This is the root section of a survey drone's right wing, with the pod for a tilting motor. Axes in mm: x out from the centre plane, y forward, z up.

- Hull face at x = 62: chord 185, leading edge y = 2. Next panel at x = 400: chord 146. Section 13 % thick, set at 3.3°.
- Carbon joiner, 14 round, at y = −36, z = 78, ends at x = 318 and slides out.
- Carbon spar, 10 round, from (64, −56) on through x = 400.
- Root face: 5 mm pin at y = −137, connector at −88, draw latches at −24 and −117.
- Carbon beam, 10 square, at x = 248, z = 78, from y = −25 forward. It carries 19 N of upward thrust at y = 127.
- Tilt fork with its servo, 30 × 17 in section, on the beam through the pod's front at y = 113; the motor's three leads pass above it.
- A speed controller, 18 × 30 × 7, under the beam, reached from below.
- Aileron hinge wire, 1.5 round, from its bent end at (66, −150) on through (400, −114). It is drawn out at the root, and a screw keeps it.
- Wing lift 53 N at x = 440.
- Must rig at −20 °C. 60 a year.

Wing, pod and seats for three tubes in one piece would need several moulds; at 60 a year I print it in PA12, standing on its root so that every layer is a wing section.

The tubes carry the bending, so the skin is only 1.0 mm, held in shape by six 1.0 mm ribs with holes for cables and powder. The pod's wall is 1.2 mm.

Thrust twists the panel about the joiner by 19 × 163 mm = 3.1 N m. The root pin, 101 mm behind, holds that with 31 N, so it sits in solid nylon. The beam gets a sleeve 42 mm long that starts just ahead of the joiner.

At −20 °C the nylon over the joiner shortens by about 1.3 mm; its socket is 2.3 mm deeper than the tube. The spar is bonded only in a 14 mm seat at the root and slides in the ribs.

A 12 mm spigot at the outer end aligns the next panel and gives the bond its area.

The part in CadQuery (millimetres):

```python
"""Right inner panel."""

import math
import cadquery as cq

WALL = 1.2
GAP = 0.3
SEAM = 0.5
BOND = 0.15
LAP = 12
LEDGE = 2
SCREWED = dict(pad=6, deep=2.2, insert=3, boss=8)  # a cover's fixing: diameters of pad and insert, and the depths of pad and boss
ROOT_X, TIP_X, PANEL_JOINTS = 62, 1000, (400, 700)
ROOT_LE, ROOT_TE, ROOT_Z = 2, -183, 69
TIP_LE, TIP_TE, TIP_Z = -7, -83, 65
INCIDENCE, CAMBER, THICKNESS, EDGE = 3.3, 0.02, 0.13, 0.9
SKIN, RIB, END_RIB = 1.0, 1.0, 2.5
RIBS = (120, 175, 220, 276, 322, 360)
JOINER_D = 14
JOINER_REACH = 320
JOINER_Y = -36
JOINER_Z = 78
SPAR_D = 10
SPAR_ROOT = (64, -56)
SPAR_TIP = (794, -42)
SPAR_SEAT, SPAR_FLOAT = 14, 4  # it is bonded only at the root, and slides in the ribs as the nylon grows with heat
ROOT_PIN_D, ROOT_PIN_Y, PLUG_Y = 5, -137, -88
LATCH_Y, LATCH_SCREWS = (-117, -24), (5.5, 16.5)
PLUG_PITCH = 33.3
PLUG_SEAT = 4
WIRE_BEND = 3
WIRE_HOLE = 1.8
WIRE_GUIDE = 3.5
NACELLE = dict(full=(2.7, 3.0), rows=[
    (-95, 5, 69, 77, 73), (-70, 12, 60, 82, 72), (-40, 16, 57, 88, 73), (-10, 17.5, 56, 92, 74), (20, 18.5, 56, 95, 75), (55, 19.3, 57, 98, 76),
    (85, 19.3, 58, 99, 77), (103, 19.1, 60, 97, 78), (113, 18.7, 63, 94, 78)])
NACELLE_COVER = [(3, 40), (7, 68), (56, 68.5), (104, 68), (107, 40)]
TILT_X, TILT_Y, TILT_Z = 248, 127, 78
BEAM = 10
BEAM_REAR = -152
FORK_HALF = 8.5
FORK_BACK = -15.3
LINK = 37
AILERON_HORN_X = 495
AILERON_ENDS = (-39, 340)
AILERON_CHORD = 33
AILERON_PIN = (-431.5, 350)
PIN_HANDLE = 8
PIN_TURN, PIN_SCREW = -15, (-0.9, 4.6, 2.1)  # the hinge wire's bent end lies in a groove under a screw's head
PILOT_HOLE = 1.7


def block(place, x0, x1, y0, y1, z0, z1):
    corner = cq.Plane(place * cq.Location(cq.Vector(x0, y0, z0)))
    return cq.Workplane(corner).box(x1 - x0, y1 - y0, z1 - z0, centered=False)


def post(place, d, z0, z1):
    return cq.Workplane(cq.Plane(place * cq.Location(cq.Vector(0, 0, z0)))).circle(d / 2).extrude(z1 - z0)


def barrel(place, d, x0, x1):
    return post(place * cq.Location(cq.Vector(0, 0, 0), cq.Vector(0, 1, 0), 90), d, x0, x1)


def frame(origin, x, z):
    """A place from its origin, its z axis and the way its x axis leans."""
    z = z.normalized()
    return cq.Plane(origin, x - z * x.dot(z), z).location


def point(place, x=0, y=0, z=0):
    return cq.Vector(*(place * cq.Location(cq.Vector(x, y, z))).toTuple()[0])


def steps(start, end, count):
    return [start + (end - start) * k / (count - 1) for k in range(count)]


def blend(rows, s):
    """The row at s, on curves that pass through the given rows and never overshoot them."""
    k = min(max(sum(row[0] <= s for row in rows) - 1, 0), len(rows) - 2)
    rates = [[(b - a) / (q[0] - p[0]) for a, b in zip(p, q)] for p, q in zip(rows, rows[1:])]
    slopes = [[2 * p * q / (p + q) if p * q > 0 else 0 for p, q in zip(rates[max(i - 1, 0)], rates[min(i, len(rates) - 1)])] for i in (k, k + 1)]
    h = rows[k + 1][0] - rows[k][0]
    t = (s - rows[k][0]) / h
    return [(1 + 2 * t) * (1 - t) ** 2 * a + t * (1 - t) ** 2 * h * p + t * t * (3 - 2 * t) * b + t * t * (t - 1) * h * q
            for a, b, p, q in zip(rows[k], rows[k + 1], *slopes)][1:]


def pod_point(body, y, turn, inset=0.0):
    """A point on a hull, nacelle or fairing, `turn` degrees up from its widest line and `inset` under its skin."""
    half, keel, crown, mid = blend(body["rows"], y)
    slant = [math.hypot(1, (b - a) / 6) for a, b in zip(blend(body["rows"], y - 3), blend(body["rows"], y + 3))]
    across, up = math.cos(math.radians(turn)), math.sin(math.radians(turn))
    high, power = (crown - mid - inset * slant[2], body["full"][0]) if up > 0 else (mid - keel - inset * slant[1], body["full"][1])
    reach = (abs(across) ** power + abs(up) ** power) ** (-1 / power)
    return cq.Vector((half - inset * slant[0]) * reach * across, y, mid + high * reach * up)


def pod_section(body, y, inset=0.0):
    points = [pod_point(body, y, turn, inset) for turn in range(-162, 198, 18)]
    return cq.Wire.assembleEdges([cq.Edge.makeSpline(points, periodic=True, parameters=list(range(len(points) + 1)))])


def pod(body, y0, y1, inset=0.0, pitch=14):
    sections = [pod_section(body, y, inset) for y in steps(y0, y1, math.ceil((y1 - y0) / pitch) + 1)]
    return cq.Workplane(obj=cq.Solid.makeLoft(sections))


def pod_seat(body, y, turn, toward):
    """A screw's place on the skin: z points out, x toward the cover's opening."""
    along = pod_point(body, y + 1, turn) - pod_point(body, y - 1, turn)
    around = pod_point(body, y, turn + 1) - pod_point(body, y, turn - 1)
    return frame(pod_point(body, y, turn), toward, along.cross(around))


def foil_height(chord, thick, camber, s, side):
    """A NACA four-digit section with a blunt trailing edge, at the share s of its chord."""
    half = 5 * (0.2969 * math.sqrt(s) - 0.126 * s - 0.3516 * s ** 2 + 0.2843 * s ** 3 - 0.1036 * s ** 4)
    return 4 * camber * chord * s * (1 - s) + side * (thick * half + EDGE / 2 * s)


def foil(chord, thick, camber=0.0, inset=0.0):
    """Points round a section, with its nose at the origin and its tail toward -X."""
    last = next(k / 500 for k in range(500, 0, -1) if not inset or foil_height(chord, thick, 0, k / 500, 1) > inset + 0.5)

    def at(t):
        s = last * (1 - math.cos(min(abs(t), 1) * math.pi / 2))
        return cq.Vector(-s * chord, foil_height(chord, thick, camber, s, math.copysign(1, t)), 0)

    def inward(t):
        along = (at(t + 0.02) - at(t - 0.02)).normalized()
        return cq.Vector(-along.y, along.x, 0)

    return [at(t) + inward(t) * inset for t in steps(-1, 1, 21)]


def foil_wire(points):
    return cq.Wire.assembleEdges([
        cq.Edge.makeSpline(points, parameters=list(range(len(points)))),
        cq.Edge.makeLine(points[-1], points[0]),
    ])


def planform(x):
    """Leading edge, trailing edge and the trailing edge's height."""
    t = (max(x, ROOT_X) - ROOT_X) / (TIP_X - ROOT_X)
    return ROOT_LE + t * (TIP_LE - ROOT_LE), ROOT_TE + t * (TIP_TE - ROOT_TE), ROOT_Z + t * (TIP_Z - ROOT_Z)


def on_wing(x, y, side=0):
    """A point on the upper skin (1), the lower skin (-1) or midway between them."""
    front, back, z = planform(x)
    chord = front - back
    return cq.Vector(x, y, z + (y - back) * math.tan(math.radians(INCIDENCE)) + foil_height(chord, THICKNESS * chord, CAMBER, (front - y) / chord, side))


def wing_section(x, inset=0.0):
    front, back, z = planform(x)
    points = foil(front - back, THICKNESS * (front - back), CAMBER, inset)
    return foil_wire([cq.Vector(x, front + p.x, z + (front + p.x - back) * math.tan(math.radians(INCIDENCE)) + p.y) for p in points])


def wing(x0, x1, inset=0.0):
    return cq.Workplane(obj=cq.Solid.makeLoft([wing_section(x0, inset), wing_section(x1, inset)], True))


FORE, AFT, RIGHT = cq.Vector(0, 1, 0), cq.Vector(0, -1, 0), cq.Vector(1, 0, 0)
NACELLE_SEATS = [pod_seat(NACELLE, 12, -90, FORE), pod_seat(NACELLE, 98, -90, AFT)]
PIVOT = cq.Location(cq.Vector(TILT_X, TILT_Y, TILT_Z))
SPAR_LINE = on_wing(*SPAR_TIP) - on_wing(*SPAR_ROOT)
SPAR_AT, SPAR_LENGTH = frame(on_wing(*SPAR_ROOT), SPAR_LINE, SPAR_LINE.cross(FORE)), SPAR_TIP[0] - SPAR_ROOT[0]
JOINER_AT, ROOT_PIN_AT = cq.Location(cq.Vector(0, JOINER_Y, JOINER_Z)), cq.Location(on_wing(ROOT_X, ROOT_PIN_Y))
PLUG_AT = frame(on_wing(ROOT_X, PLUG_Y), RIGHT, RIGHT.cross(on_wing(ROOT_X, PLUG_Y + 1) - on_wing(ROOT_X, PLUG_Y - 1)))
PLUG_SCREWS = [PLUG_AT * cq.Location(cq.Vector(0, y, 0)) for y in (-PLUG_PITCH / 2, PLUG_PITCH / 2)]
LATCHES = [frame(on_wing(ROOT_X, y, 1), RIGHT, RIGHT.cross(on_wing(ROOT_X, y + 1, 1) - on_wing(ROOT_X, y - 1, 1))) * cq.Location(cq.Vector(0, 0, -0.6))
           for y in LATCH_Y]


def aileron_hinge():
    """X runs out along the hinge from the horn, Y forward to the servo's axis."""
    inner, outer = (on_wing(x, planform(x)[1] + AILERON_CHORD) for x in (AILERON_HORN_X, AILERON_HORN_X + AILERON_ENDS[1]))
    return frame(inner, outer - inner, (outer - inner).cross(on_wing(inner.x, inner.y + LINK) - inner))


AILERON_AT = aileron_hinge()
PIN_AT = AILERON_AT * cq.Location(cq.Vector(AILERON_PIN[0], 0, 0), cq.Vector(1, 0, 0), PIN_TURN)
PIN_SEAT = PIN_AT * cq.Location(cq.Vector(*PIN_SCREW), cq.Vector(0, 1, 0), -90)


def side_outline(points, grow, half):
    """A cover's outline as seen from the side, run across the body."""
    outline = (
        cq.Workplane("YZ")
        .moveTo(*points[1])
        .lineTo(*points[0])
        .lineTo(*points[4])
        .lineTo(*points[3])
        .threePointArc(points[2], points[1])
        .close()
        .val()
    )
    outline = outline.fillet2D(8, outline.Vertices()).offset2D(grow, "arc")[0]
    return cq.Workplane("YZ").add(outline).toPending().extrude(half, both=True)


def span_of(body, points):
    return min(p[0] for p in points) - 5, min(max(p[0] for p in points) + 5, body["rows"][-1][0])


def door_ledge(body, points, seats, half):
    """What stays inside the shell round an opening: the ledge and the bosses."""
    pad, boss = SCREWED["pad"], SCREWED["boss"]
    part = (
        side_outline(points, 2, half)
        .cut(side_outline(points, -LEDGE, half + 1))
        .cut(pod(body, *span_of(body, points), 2 * WALL + GAP))
    )
    for seat in seats:
        part = part.union(post(seat, pad + 1, -boss, 0.5)).union(block(seat, -1.5 * pad, 0, -2.5, 2.5, -boss + 1, 0.5))
    return part


def door_recess(body, points, seats, half):
    pad, deep = SCREWED["pad"], SCREWED["deep"]
    part = side_outline(points, SEAM, half).cut(pod(body, *span_of(body, points), WALL + GAP))
    for seat in seats:
        part = (
            part.union(post(seat, pad + 1.4, -deep, 2))
            .union(block(seat, 0, pad + 1, -pad / 2 - 0.2, pad / 2 + 0.2, -deep, 2))
            .union(post(seat, SCREWED["insert"], -SCREWED["boss"] + 1, 0))
        )
    return part


def root_seats():
    """Solid nylon behind the root's face, for latches, plug and pin."""
    seats = (
        block(cq.Location(cq.Vector(ROOT_X, 0, 0)), -1, END_RIB, -220, 20, 50, 110)
        .union(block(PLUG_AT, 0, PLUG_SEAT + 1.5, -21.5, 21.5, -20, 20))
        .union(block(ROOT_PIN_AT, 0, 16, -4.5, 4.5, -20, 20))
    )
    for latch in LATCHES:
        seats = seats.union(block(latch, 0, 23, -5.3, 5.3, -1.4, 5))
        for x in LATCH_SCREWS:
            seats = seats.union(post(latch * cq.Location(cq.Vector(x, 0, 0)), 6, -7.5, 5))
    for screw in PLUG_SCREWS:
        seats = seats.union(barrel(screw, 5.5, 0, PLUG_SEAT + 7.5))
    return seats


def root_cuts():
    cuts = (
        block(PLUG_AT, -1, PLUG_SEAT, -20, 20, -6.6, 6.6)
        .union(block(PLUG_AT, 0, 8, -13.7, 13.7, -5.3, 5.3))
        .union(barrel(ROOT_PIN_AT, ROOT_PIN_D + 2 * BOND, -1, 14))
    )
    for latch in LATCHES:
        cuts = cuts.union(block(latch, -1, 22.5, -4.2, 4.2, 0, 8))
        for x in LATCH_SCREWS:
            cuts = cuts.union(post(latch * cq.Location(cq.Vector(x, 0, 0)), PILOT_HOLE, -6.5, 1))
    for screw in PLUG_SCREWS:
        cuts = cuts.union(barrel(screw, PILOT_HOLE, 0, PLUG_SEAT + 6.5))
    # lead-in for the joiner
    lead_in = cq.Solid.makeCone(JOINER_D / 2 + 1.6, JOINER_D / 2 - 0.4, 2, cq.Vector(ROOT_X - 1, JOINER_Y, JOINER_Z), RIGHT)
    return cuts.union(cq.Workplane(obj=lead_in))


def rib(x, thick):
    """A rib with a hole in its nose and a slot for cables behind the spar; it is trimmed by the skin."""
    front, back, _ = planform(x)
    depth = lambda y: on_wing(x, y, 1).z - on_wing(x, y, -1).z
    spar = point(SPAR_AT, x - SPAR_ROOT[0]).y
    start, end, nose = (on_wing(x, y) for y in (spar - 13, back + 0.3 * (front - back), front - 13))
    web = (
        cq.Workplane("YZ", origin=(x - thick / 2, 0, 0))
        .moveTo((front + back) / 2, 78)
        .rect(front - back + 4, 50)
        .moveTo(nose.y, nose.z)
        .circle(max(depth(nose.y) - 6, 4) / 2)
        .moveTo((start.y + end.y) / 2, (start.z + end.z) / 2 + 0.2)
        .slot2D(max(start.y - end.y, 1) + 8, min(max(depth(end.y) - 5, 4), 8), math.degrees(math.atan(0.09)))
        .extrude(thick)
    )
    more = 2 if thick == RIB else 0
    return web.union(block(cq.Location(cq.Vector(x - thick / 2, spar, 78)), -more, thick + more, -7, 7, -25, 25))


def spigot(x):
    """The rim that the next panel's skin is bonded on, and that sets its incidence."""
    return wing(x - 1, x + LAP, SKIN + BOND).cut(wing(x - 2, x + LAP + 1, 2 * SKIN + BOND))


def spar_bore():
    return barrel(SPAR_AT, SPAR_D + 2 * BOND, -10, SPAR_LENGTH + SPAR_FLOAT)


def wire_way():
    """Wide holes lead the hinge wire through the ribs."""
    return barrel(AILERON_AT, WIRE_GUIDE, AILERON_PIN[0] + 9, AILERON_ENDS[0] - 9)


def make_right_inner_panel():
    x0, x1, nacelle = ROOT_X, PANEL_JOINTS[0], (TILT_X, 0, 0)
    rear, front = NACELLE["rows"][0][0], NACELLE["rows"][-1][0]

    inside = root_seats().union(rib(x1 - (END_RIB - 2) / 2, END_RIB + 2))
    for x in RIBS:
        inside = inside.union(rib(x, RIB))
    inside = (
        inside.union(block(SPAR_AT, -1, SPAR_SEAT, -SPAR_D / 2 - 1.5, SPAR_D / 2 + 1.5, -20, 20))
        .union(block(PIN_AT, -2, 8, -3, PIN_HANDLE + 1.5, -20, 20))
        .union(barrel(JOINER_AT, JOINER_D + 2.2, x0, JOINER_REACH + 2.5))
    )
    for a, b in ((x0, TILT_X - 27.5), (TILT_X + 27.5, JOINER_REACH + 2.5)):
        inside = inside.union(block(JOINER_AT, a, b, -3.5, 3.5, -20, 20))
    inside = (
        inside.union(block(PIVOT, -6.7, 6.7, BEAM_REAR - 8, BEAM_REAR + 42, -6.7, 6.7))
        .union(block(PIVOT, -0.7, 0.7, BEAM_REAR - 8, BEAM_REAR + 26, -30, 30))
        .union(block(PIVOT, -25, 25, BEAM_REAR + 40, BEAM_REAR + 41.5, -4, 6))
        .union(block(PIVOT, -25, 25, front - TILT_Y - 2, front - TILT_Y + 1, -30, 30))
    )

    room = (
        wing(x0 + 1, x1 + 0.5, SKIN)
        .union(pod(NACELLE, rear + 10, front - 1, WALL, pitch=12).translate(nacelle))
        .cut(inside)
        .cut(door_ledge(NACELLE, NACELLE_COVER, NACELLE_SEATS, half=25).translate(nacelle))
    )

    cuts = (
        root_cuts()
        .union(barrel(JOINER_AT, JOINER_D + GAP, x0 - 1, JOINER_REACH + GAP))
        .union(barrel(JOINER_AT, 6, x0, JOINER_REACH + 6))
        .union(barrel(cq.Location(on_wing(x0, ROOT_LE - 13)), 5, -1, END_RIB + 1))
        # for the hinge wire's bent end and the screw that keeps it
        .union(barrel(PIN_AT, WIRE_HOLE, 0, 9))
        .union(block(PIN_AT, -6, WIRE_HOLE / 2, -WIRE_HOLE / 2, PIN_HANDLE + 0.5, -WIRE_HOLE / 2, WIRE_HOLE / 2))
        .union(block(PIN_AT, 0, WIRE_BEND, 0, WIRE_BEND - 0.6, -WIRE_HOLE / 2, WIRE_HOLE / 2))
        .union(post(PIN_SEAT, 4.8, 0, 5))
        .union(post(PIN_SEAT, 2.6, -WIRE_HOLE, 0))
        .union(post(PIN_SEAT, PILOT_HOLE, -7.5, 0))
        .union(block(PIVOT, -BEAM / 2 - BOND, BEAM / 2 + BOND, BEAM_REAR, BEAM_REAR + 45, -BEAM / 2 - BOND, BEAM / 2 + BOND))
        .union(block(PIVOT, FORK_BACK - GAP, -FORK_BACK + GAP, front - TILT_Y - 3, 0, -FORK_HALF - GAP, FORK_HALF + GAP))
        .union(block(PIVOT, -5, 5, front - TILT_Y - 3, 0, 0, 13.5))
    )

    return (
        wing(x0, x1)
        .union(pod(NACELLE, rear, front, pitch=12).translate(nacelle))
        .cut(room)
        .cut(door_recess(NACELLE, NACELLE_COVER, NACELLE_SEATS, half=25).translate(nacelle))
        .cut(cuts)
        .union(spigot(x1))
        .cut(wire_way())
        .cut(spar_bore())
    )


result = make_right_inner_panel()
```
